The fork that holds a mower's track idler has an outer cheek of 6.35 mm plate, 56 mm high, which reaches 114 mm from the fork's back plate to the idler's axle. Across a steep slope the track pushes each wheel sideways with about 0.35 kN, and the cheek flexes. Stiffen it at least threefold over most of its free length with small pieces on its outer face, three to a fork. The axle's bolt has a 26.6 mm flange and needs a socket around it. The track's edge is 16.6 mm outside the cheek, and nothing may stand out beyond it. Stones and mud pass close by. Three on each of two forks make 1200 a year.

Height counts most for stiffness, so each piece is a strip set on edge: 4.76 mm thick, 8 mm high and 70 mm long. It keeps to just under half of the 16.6 mm that the track leaves. Three of them, 22 mm apart, raise the cheek's second moment of area from 1195 to about 6250 mm⁴, or five times, wherever they have their full height. The cheek beyond them stays free for the socket on the axle's bolt.

Over the last 14 mm the strip tapers from 8 to 3 mm, so that the stiffness ends in a smaller step: at 3 mm high the three still make the cheek 1.7 times as stiff as the plain plate, instead of five times.

The ribs add stiffness but no strength at the cheek's root, where the plain plate carries the load. If it took all 0.35 kN alone it would see 40 N m, or 106 MPa, which it can bear. The strips are laser-cut from S235 plate, all alike, and fit either fork.

The model, in CadQuery:

```python
"""Fork rib."""

import cadquery as cq

T5 = 4.76
FORK_RIB_L = 70
FORK_RIB_H = 8


def make_fork_rib():
    return (
        cq.Workplane("XY")
        .polyline([
            (0, 0),
            (FORK_RIB_H, 0),
            (FORK_RIB_H, FORK_RIB_L - 14),
            (3, FORK_RIB_L),
            (0, FORK_RIB_L),
        ])
        .close()
        .extrude(T5 / 2, both=True)
    )


result = make_fork_rib()
```
